Design the yoke that carries the magnets of an eight-pole servo rotor and passes 9 N·m peak to a 32 mm shaft through a 4 × 25 mm parallel key. Sixteen flat-backed magnets, each 16 mm wide, 25 mm long and 3.8 mm thick at the crown, are bonded on in two rows of eight and held by a 0.3 mm band; they run at 3,000 rpm inside a twelve-slot stator with a 49 mm bore and a 50 mm long core, at an air gap of 0.4 mm. Cogging has to be low, since the motor positions a ball screw; 3,000 yokes a year are needed.

The air gap fixes the flats. 49 mm less two gaps, two bands and two magnets leaves 40 mm across them.

Steel is needed because the yoke closes the magnetic path between neighbouring poles; S355 tube is turned to 43 mm over the corners, with 4 mm of wall under each flat.

Twelve slots and eight poles cog every 15°. The two rows of flats are therefore milled 7.5° apart, half a period, one row from each end. The step where they meet is a stop for the magnets, so no separate spacer is needed.

The broached keyway lies within 4° of a corner in both rows, where the wall is thickest. At peak the key sees 9 N·m / 16 mm = 560 N. The bore is ground for a slip fit, and retaining compound takes up the play.

The model, in CadQuery:

```python
"""Rotor yoke. The step between the two rows of flats is the magnets' stop."""

import cadquery as cq

SLIP = 0.05
EDGE, LEAD_IN = 0.3, 0.5
YOKE_SEAT = 32
SHEET_T, SHEETS = 0.5, 100
STACK = SHEET_T * SHEETS
POLES = 8
YOKE_D = 43
YOKE_FLATS = 40
SKEW = 7.5
MAGNET_L = 25
KEY_WIDTH, KEY_IN_HUB = 4, 1.8

MAGNET_ROWS = [(z, (360 / POLES + side * SKEW) / 2) for z, side in ((MAGNET_L, 1), (0, -1))]

yoke = (
    cq.Workplane("XY")
    .circle(YOKE_D / 2)
    .circle(YOKE_SEAT / 2)
    .extrude(STACK)
    .faces("<Z")
    .edges(cq.selectors.RadiusNthSelector(0))
    .chamfer(LEAD_IN)
    .faces("<Z")
    .edges(cq.selectors.RadiusNthSelector(-1))
    .chamfer(EDGE)
    .faces(">Z")
    .edges()
    .chamfer(EDGE)
)

flats = cq.Workplane("XY")
for z, angle in MAGNET_ROWS:
    row = (
        cq.Workplane("XY", origin=(0, 0, z))
        .polygon(POLES, YOKE_FLATS, circumscribed=True)
        .extrude(MAGNET_L)
        .rotate((0, 0, 0), (0, 0, 1), angle)
    )
    flats = flats.add(row)
flats = flats.combine()

keyway = cq.Workplane("XY").box(
    KEY_WIDTH + SLIP, YOKE_SEAT / 2 + KEY_IN_HUB, STACK, centered=(True, False, False)
)

result = yoke.intersect(flats).cut(keyway)
```
